The scoreboard of an arcade game sits on top of a post. We need the hollow neck between the two.

Heights are from the floor. Below, at 1168 mm, is the top of an 80 × 80 × 5 mm steel plate with four M5 screws on a 62 mm square, coming up from below and ending less than 1 mm above it. Above, at 1243 mm, is the scoreboard's underside: 1.2 mm sheet steel, backed inside by a welded 3 mm steel channel, 84 mm deep from front to back, flat for 46 mm to one side of the post's axis. A cable passes up the axis through 30 mm holes in both.

Somebody may pull sideways with 200 N at the scoreboard's top, 1583 mm up. One per table, 100 tables a year, used indoors.

A large closed section loads thin sheet most gently, because it spreads the moment over a long weld line. So the neck is an 80 × 80 × 2 mm S235 square tube with 6 mm corners. That fits the 84 mm depth and the 46 mm of flat beside the axis, and it matches the plate below, edge to edge.

The length is 75 mm, the whole distance between plate and scoreboard. Inside, 76 mm between the walls leaves room for the screw ends on their 62 mm square and for the cable in the middle.

At its foot the pull makes 200 × 415 = 83 N m. With a section modulus of about 15,000 mm³ this is under 6 MPa, so the size comes from the thin sheet above, not from the tube's strength. It is sawn from stock and welded at both ends, with no further machining. Stock tube with a 2 mm wall has corners of about 4 mm, not the 6 mm drawn; they stand 0.8 mm past the plate's 6 mm corners, which the weld covers.

The model, in FreeCAD:

```python
"""Socket: the neck between post and scoreboard. z = 0 is its foot, 1168 mm above the floor; the post's axis is at x = y = 0."""

import FreeCAD as App
import Part
from FreeCAD import Vector

SOCKET = 80
SOCKET_Z = 1163
SOCKET_FLOOR = 5
SIGN_Z = 1243


def rounded_box(w, h, r, z0, z1):
    box = Part.makeBox(w, h, z1 - z0, Vector(-w / 2, -h / 2, z0))
    upright = [e for e in box.Edges if abs(e.tangentAt(e.FirstParameter).z) > 0.9]
    return box.makeFillet(r, upright)


def tube(w, h, wall, r, z0, z1):
    outer = rounded_box(w, h, r, z0, z1)
    inner = rounded_box(w - 2 * wall, h - 2 * wall, r - wall, z0, z1)
    return outer.cut(inner)


SOCKET_TUBE = (SOCKET, SOCKET, 2, 6, 0, SIGN_Z - SOCKET_Z - SOCKET_FLOOR)

result = tube(*SOCKET_TUBE)
Part.show(result)
```
